A serving robot carries its trays in a tall window that runs through its body from side to side. Two of these parts, one turned half round, line the window and meet in the middle; each also covers the body's side edge, which is 118 mm out and curves to about 175 mm below a height of 600 mm. Measure from the floor and the robot's axis, x sideways, y lengthwise. Trays 390 mm long sit in the window, which spans 520 to 1,190 mm high. Behind it stand 20 mm square uprights at x 55, y ±215, with M4 threads at 695 and 915 mm. Tray carriers 90 mm wide pass through both ends at 690 to 712 and 921 to 943 mm. Two 10 mm spacers rise through the floor at x 50, y ±32, and must be sealed. Outer skins need screwing on from inside the window. Soup gets spilled here, and it is wiped daily. The mould may have one slide. We need 6,000 a year.

A one-piece lining would have an edge turned outward at both ends, like a bobbin, and would need several slides between them. Half of it draws off sideways, and the same half serves both sides.

It is ABS, 3 mm thick. The window is 392 mm long at the middle, 1 mm clear of each tray end, and opens outward by 0.6° for draft. Its lower corners have a 150 mm radius and its upper ones 178 mm, so a cloth reaches everywhere. The outer rim is rounded to 4 mm.

Pairs of ribs behind the wall bear on the uprights, so the screws do not bend it. The 6 mm screw holes leave an M4 screw 1 mm of play all round, since ABS grows more than the metal frame. Two 14 mm holes take sealing grommets for the spacers. All these holes are drilled in a jig, as they lie across the draw. The carriers' notches open at the middle seam and need no slide. Rubber lips on the wall, 5 mm deep, lead drips over the 1 mm gap onto the trays, and so past the notches. The two halves stand 0.7 mm apart; 1 mm foam tape, squeezed into this seam round the floor and up to the lower notches, keeps soup out.

The part in CadQuery (millimetres):

```python
"""Lining."""

import math
import cadquery as cq

WALL = 3  # mouldings
LOOP_SEAM = 0.7  # gap between the long mouldings of the loop body
DRAFT = 1
FAR = 300  # beyond every shell
SIDES = (1, -1)


def corners(pitch_x, pitch_y):
    return [(sx * pitch_x / 2, sy * pitch_y / 2) for sx in SIDES for sy in SIDES]


CAPSULE = ((159, 479), (188, 517), (219, 582), (239, 680), (245, 835), (244, 980), (231, 1082), (190, 1162), (119, 1204), (0, 1215))
BAND = 118  # half the width of pillars and roof
FLARE_Z, FLARE_W, FLARE_H = 600, 62, 101  # the quarter ellipse by which the band widens to the waist
WINDOW_Y, WINDOW_Z0, WINDOW_Z1, WINDOW_R0, WINDOW_R1 = 196, 520, 1190, 150, 178
LINING_DRAFT, RIM_R = 0.6, 4
SKIN_SCREW_X, SKIN_SCREW_Z = 83, (680, 891, 1000)
LINING_SCREW_Z = (695, 915)
LINING_HOLE = 6
TRAY_Z = (734, 965)
TRAY_H = 22
CARRIER_H = 22
STILTS = corners(100, 64)
STILT_GROMMET = (14, 9.5, 18)  # hole, bore, flange
UPRIGHT = 20
UPRIGHT_X = 55
UPRIGHT_Y = 215


def slope(degrees):
    return math.tan(math.radians(degrees))


def lobe(profile):
    """The solid inside a smooth profile. The open end runs 5 mm on."""
    points = [cq.Vector(*p) for p in profile]
    curve = cq.Edge.makeSpline(points, [(points[1] - points[0]).normalized(), cq.Vector(-1, 0, 0)], scale=False)
    steps = 3 * len(profile)
    start, end = curve.tangentAt(0), curve.tangentAt(1)
    points = [curve.positionAt(k / steps) for k in range(steps + 1)]
    first = points[0] - start * 5
    return (
        cq.Workplane(cq.Plane((0, 0, 0), (-1, 0, 0), (0, 1, 0)))
        .moveTo(0, first.y)
        .lineTo(first.x, first.y)
        .spline([(p.x, p.y) for p in points], tangents=[(start.x, start.y), (end.x, end.y)], scale=False, includeCurrent=True)
        .close()
        .revolve(360, (0, 0), (0, 1))
    )


def band(inset=0):
    """The right half of the loop's outline from the front, drawn through from front to back."""
    return (
        cq.Workplane("XZ")
        .moveTo(BAND - inset, FLARE_Z)
        .ellipseArc(FLARE_W + inset, FLARE_H + inset, 180, 270)
        .lineTo(BAND + FLARE_W, 400)
        .lineTo(LOOP_SEAM / 2, 400)
        .lineTo(LOOP_SEAM / 2, 1300)
        .lineTo(BAND - inset, 1300)
        .close()
        .extrude(FAR, both=True)
    )


def window_y(x):
    """Half the window's length; it opens a little toward the sides."""
    return WINDOW_Y + x * slope(LINING_DRAFT)


def window_outline(x, depth):
    """The window's outline at x, widened by a depth into the lining."""
    grow = depth + window_y(x) - WINDOW_Y
    y, z0, z1 = WINDOW_Y + grow, WINDOW_Z0 - grow, WINDOW_Z1 + grow
    r0, r1 = WINDOW_R0 + grow, WINDOW_R1 + grow
    return (
        cq.Workplane("YZ", origin=(x, 0, 0))
        .moveTo(r0 - y, z0)
        .lineTo(y - r0, z0)
        .tangentArcPoint((y, z0 + r0), relative=False)
        .lineTo(y, z1 - r1)
        .tangentArcPoint((y - r1, z1), relative=False)
        .lineTo(r1 - y, z1)
        .tangentArcPoint((-y, z1 - r1), relative=False)
        .lineTo(-y, z0 + r0)
        .tangentArcPoint((r0 - y, z0), relative=False)
        .close()
        .val()
    )


def window(depth=0):
    """The right half of the window, widened by a depth into the lining."""
    return cq.Workplane(obj=cq.Solid.makeLoft([window_outline(0, depth), window_outline(FAR, depth)], True))


def lining_body(depth):
    """The loop's right half down to a depth under its rim and window, before the capsule trims it."""
    return (
        band(depth)
        .cut(window(depth))
        .edges()
        .filter(lambda e: e.BoundingBox().xmin > BAND - 10 and max(abs(v.Y) for v in e.Vertices()) < FAR - 50)
        .fillet(RIM_R - depth)
    )


def lining_notches():
    """Where the upper trays' carriers pass through the pillars, sheltered by the trays and their lips."""
    return (
        cq.Workplane("YZ")
        .pushPoints([(side * WINDOW_Y, z - TRAY_H - CARRIER_H / 2) for side in SIDES for z in TRAY_Z])
        .rect(16, CARRIER_H + 4)
        .extrude(UPRIGHT_X - UPRIGHT / 2 + 1.5, taper=DRAFT)
    )


def lining_moulding():
    pad_x = UPRIGHT_X - UPRIGHT / 2 + 2
    crest = UPRIGHT_Y - UPRIGHT / 2 + (BAND - WALL - UPRIGHT_X - UPRIGHT / 2 + 1) * slope(LINING_DRAFT)
    root = window_y(BAND) + 0.5
    ribs = (  # pairs of ribs that bear on the uprights
        cq.Workplane("ZY", origin=(BAND - WALL, 0, 0))
        .pushPoints([(z + dz, side * (crest + root) / 2) for z in LINING_SCREW_Z for dz in (-4.5, 4.5) for side in SIDES])
        .rect(2.6, crest - root)
        .extrude(BAND - WALL - pad_x, taper=LINING_DRAFT)
    )
    return (
        lining_body(0)
        .cut(lining_body(WALL))
        .intersect(lobe(CAPSULE))
        .cut(lining_notches())
        .union(ribs)
    )


def lining_holes():
    """The screw holes of a lining half: where each starts on the window's face, and its way."""
    walls = [(x, z) for x, heights in ((SKIN_SCREW_X, SKIN_SCREW_Z), (UPRIGHT_X, LINING_SCREW_Z)) for z in heights]
    crown = WINDOW_Z1 + window_y(SKIN_SCREW_X) - WINDOW_Y
    return [((x, side * window_y(x), z), (0, side, 0)) for x, z in walls for side in SIDES] + [((SKIN_SCREW_X, 0, crown), (0, 0, 1))]


def stilt_holes():
    """Where the low carrier's spacers meet the window's floor."""
    return [(x, y, WINDOW_Z0 + WINDOW_Y - window_y(abs(x))) for x, y in STILTS]


lining = lining_moulding()
for at, way in lining_holes():
    lining = lining.cut(cq.Workplane(cq.Plane(at, normal=way)).circle(LINING_HOLE / 2).extrude(2 * WALL, both=True))
for at in stilt_holes()[:2]:
    lining = lining.cut(cq.Workplane("XY", origin=at).circle(STILT_GROMMET[0] / 2).extrude(2 * WALL, both=True))

result = lining
```
